A motor bay in a cargo robot is cooled by a fan that blows down between two cross webs onto the hull's floor. Something must carry the fan and close the top of that duct.

- Datum: the bay's middle, at the webs' top edges; x across the robot, y along it.
- Webs: aluminium, 4 mm thick, from 72 to 76 mm on each side in y.
- Fan: 120 x 120 x 25 mm, 0.17 kg, opening 116 mm, four 4.3 mm holes at x, y = ±52.5 mm; it sits on top.
- Motors: upright cylinders of 104 mm diameter, centred at x = ±183 mm. The air must return upward past them.
- Only the top can be reached once the hull is welded.
- Vibration and damp, no other load.
- Volume: 200 a year, two per robot.

With only the top within reach, the fan's screws need threads in the plate itself. I use 4 mm 5052-H32, laser-cut and tapped M4 in four places at ±52.5 mm, then welded on the webs.

It is 152 mm wide, flush with the webs' outer faces, so both of its long edges rest on metal and can be welded from outside. The screws lie 19.5 mm inside the webs, and their ends stay clear of them.

The 116 mm bore matches the fan's opening, so no rim stands in the stream. The motors leave 262 mm between them. I make the plate only 200 mm long, which keeps a 31 mm gap at each end. Through these gaps the air leaves the duct and rises along the motors. A plate that filled the space would choke that return.

The part in build123d (millimetres):

```python
"""Fan plate. Roofs two webs into a duct: the fan blows down on the hull's floor, which the open air cools, and out past the motors"""

from build123d import *

WALL = 4
WEB_Y = 72
FAN_PLATE_L = 200
FAN_BORE = 116
FAN_FIX = 52.5


def plate(length, width, thick, corner, *hole_sets):
    """A flat plate, its corners square if corner is 0 and round otherwise; each set of holes is (diameter, places)."""
    with BuildPart() as part:
        with BuildSketch():
            RectangleRounded(length, width, corner) if corner else Rectangle(length, width)
            for diameter, places in hole_sets:
                with Locations(*places):
                    Circle(diameter / 2, mode=Mode.SUBTRACT)
        extrude(amount=thick)
    return part.part


FAN_SCREWS = [(a * FAN_FIX, b * FAN_FIX) for a in (-1, 1) for b in (-1, 1)]

result = plate(FAN_PLATE_L, 2 * (WEB_Y + WALL), WALL, 0, (FAN_BORE, [(0, 0)]), (4, FAN_SCREWS))
```
